- Middle section of a waterproof servo's case, between two covers. It must carry off about 3 W from the motor.
- Datum: centre of its underside, x along the case.
- Motor: 17.0 mm across, upright at x = 9.25, its top face at z = 12.75.
- Gear carrier: a flange of 37.8 x 17.8 mm rests at z = 12.75. At x = -10 a cup 15.2 mm across and a sensor 16.3 mm wide hang below it.
- Bottom cover: a tongue of 37.8 x 17.8 mm enters 0.7 mm. Four tabs, with outer corners at x = ±18.5, y = ±5.5, reach z = 1.75.
- Seal cords 0.5 mm wide run round outside the flange and the tongue.
- Four 2 mm screws pass at x = ±17.5, y = ±7.5.
- The covers are 40 x 20 mm outside and stand 13.8 mm apart; the screws may press on this part only through the flange and the tongue.
- Splashed with mud and water; 20,000 a year.

Heat decides the material: aluminium 6063-T6, anodised against the wet. The section is the same over nearly the whole height, so I extrude it, saw it to length and machine the rest. The motor's seat is bored to 17.05 mm and wraps about three quarters of the way round it, over 12 mm of its length. A web of about 1.4 mm closes the seat toward the sensor's room, which is 17.2 mm wide.

The four screw channels, 2.2 mm across, open into the end rooms through slits, so the die needs no thin separate cores for them.

Each face has a recess 0.7 mm deep inside a 0.4 mm lip, which hides the seal. A second pocket, 37.96 x 17.96 mm, takes the carrier's flange with 0.08 mm of play a side. The body is 13.7 mm high, so a gap of 0.05 stays at each seam and the thin lips are never clamped.

Six cooling grooves, 1.1 mm wide, are cut 0.45 deep across the ends. Along the sides they are only 0.2 deep, as the wall beside the motor is under 1.5 mm.

The part in FreeCAD (millimetres):

```python
"""Middle case. The solid stands on z = 0, but seam_low, seam_high, sleeve_z, deck_z and groove_z count from the servo's underside, 11.75 mm lower. The deck is the gear carrier."""

import math
import FreeCAD as App
import Part
from FreeCAD import Vector

case_l, case_w, case_r = 40.0, 20.0, 1.5
seam_low = 11.7
seam_high = 25.5
seam_gap = 0.05  # the screws clamp the deck and the bottom cover's tongue, not the middle case's thin lips
lead_in = 0.3
screw_x = 17.5
screw_y = 7.5
output_x = -10.0
last_centres = 10.75
first_centres = 8.5
centre_x = output_x + last_centres
motor_x = centre_x + first_centres
sleeve_z, sleeve_h = seam_low + seam_gap, seam_high - seam_low - 2 * seam_gap
sleeve_wall, sleeve_lip, recess_h = 1.4, 0.4, 0.7
groove_n, groove_pitch, groove_w, groove_z = 6, 2.0, 1.1, 13.6
groove_end, groove_side, groove_r = 0.45, 0.2, 1.6  # depths and corner; flat floors
groove_stop, groove_step, groove_saw = 6.5, 0.6, 12.0  # where the lowest one ends; the saw's run-out
channel_d, channel_x, channel_y, channel_slit = 2.2, 15.5, 5.6, 1.1  # screw channels
gland_w = 0.7  # each gasket's groove, between the lip and the deck's flange or the bottom cover's tongue
tongue_inset = sleeve_lip + gland_w
deck_z = 24.5
deck_play = 0.08
motor_d = 17.0
motor_seat = 17.05


def line(a, b):
    return Part.makeLine(a, b)


def arc(a, b, c):
    return Part.Arc(a, b, c).toShape()


def rounded_box(length, width, radius, height, z=0.0):
    box = Part.makeBox(length, width, height, Vector(-length / 2, -width / 2, z))
    corners = [e for e in box.Edges if abs(e.CenterOfMass.z - z - height / 2) < 1e-4]
    return box.makeFillet(radius, corners)


def case_outline(height, inset=0.0, z=0.0):
    return rounded_box(case_l - 2 * inset, case_w - 2 * inset, max(case_r - inset, 0.3), height, z)


def screw_channels(side):
    """The two screw channels at one end, with the slit that joins them."""
    r = channel_d / 2
    d = r * math.sqrt(0.5)
    x_out = case_l / 2 - sleeve_wall
    x_in = x_out - channel_slit
    edges = [
        line(Vector(side * x_out, -screw_y, 0), Vector(side * x_out, screw_y, 0)),
        arc(
            Vector(side * x_out, screw_y, 0),
            Vector(side * (screw_x - d), screw_y + d, 0),
            Vector(side * x_in, screw_y - r, 0),
        ),
        line(Vector(side * x_in, screw_y - r, 0), Vector(side * x_in, r - screw_y, 0)),
        arc(
            Vector(side * x_in, r - screw_y, 0),
            Vector(side * (screw_x - d), -screw_y - d, 0),
            Vector(side * x_out, -screw_y, 0),
        ),
    ]
    return Part.Face(Part.Wire(edges)).extrude(Vector(0, 0, sleeve_h))


def sleeve_profile(seat=motor_seat):  # the extruded section: sensor room, motor seat and four open screw channels
    inner_l, inner_w = case_l - 2 * sleeve_wall, case_w - 2 * sleeve_wall
    room = Part.makeBox(motor_x + channel_x, inner_w, sleeve_h, Vector(-channel_x, -inner_w / 2, 0))
    room = room.cut(Part.makeCylinder(motor_d / 2 + sleeve_wall, sleeve_h, Vector(motor_x, 0, 0)))
    corners = [
        e for e in room.Edges
        if abs(e.CenterOfMass.z - sleeve_h / 2) < 1e-4 and abs(abs(e.CenterOfMass.y) - inner_w / 2) < 1e-3
    ]
    room = room.makeFillet(0.8, corners)

    profile = case_outline(sleeve_h)
    profile = profile.cut(room)
    profile = profile.cut(Part.makeCylinder(seat / 2, sleeve_h, Vector(motor_x, 0, 0)))
    for side in (-1, 1):
        x = side * (inner_l / 2 - 2)
        profile = profile.cut(Part.makeBox(4, 2 * channel_y, sleeve_h, Vector(x - 2, -channel_y, 0)))
        profile = profile.cut(screw_channels(side))
    return profile.removeSplitter()


def groove_start(k):
    """Where the floor of groove k ends on the side; its run-out lies beyond."""
    return groove_stop + k * groove_step + math.sqrt(groove_side * (groove_saw - groove_side))


def groove(k):
    """Groove k around the +x end."""
    start = groove_start(k)
    z = groove_z + k * groove_pitch - groove_w / 2 - sleeve_z
    r = groove_saw / 2
    x = case_l / 2 - groove_end
    y = case_w / 2 - groove_side
    x_out = case_l / 2 + 1
    d = groove_r * (1 - math.sqrt(0.5))

    # from the outside along the run-out and the side's floor to the end's floor
    upper = [
        Vector(start - r * math.sin(math.radians(a)), y + r - r * math.cos(math.radians(a)), z)
        for a in (45, 22.5, 0)
    ]
    upper += [Vector(x - groove_r, y, z), Vector(x - d, y - d, z), Vector(x, y - groove_r, z)]
    lower = [Vector(p.x, -p.y, z) for p in upper]
    upper_out = Vector(x_out, upper[0].y, z)
    lower_out = Vector(x_out, lower[0].y, z)

    edges = [
        line(lower_out, upper_out),
        line(upper_out, upper[0]),
        arc(upper[0], upper[1], upper[2]),
        line(upper[2], upper[3]),
        arc(upper[3], upper[4], upper[5]),
        line(upper[5], lower[5]),
        arc(lower[5], lower[4], lower[3]),
        line(lower[3], lower[2]),
        arc(lower[2], lower[1], lower[0]),
        line(lower[0], lower_out),
    ]
    return Part.Face(Part.Wire(edges)).extrude(Vector(0, 0, groove_w))


case = sleeve_profile()

# gasket recess in each face, and the deck's pocket
for z in (0, sleeve_h - recess_h):
    case = case.cut(case_outline(recess_h, sleeve_lip, z))
case = case.cut(
    rounded_box(
        case_l - 2 * (tongue_inset - deck_play),
        case_w - 2 * (tongue_inset - deck_play),
        case_r - sleeve_lip,
        seam_high - deck_z,
        deck_z - sleeve_z,
    )
)
case = case.cut(
    Part.makeCone(
        motor_seat / 2 - lead_in,
        motor_seat / 2 + lead_in,
        2 * lead_in,
        Vector(motor_x, 0, deck_z - sleeve_z - 2 * lead_in),
    )
)

# cooling grooves: deep across the ends, shallow along the sides
for k in range(groove_n):
    cutter = groove(k)
    case = case.cut(cutter)
    case = case.cut(cutter.mirror(Vector(0, 0, 0), Vector(1, 0, 0)))

result = case.removeSplitter()
Part.show(result)
```
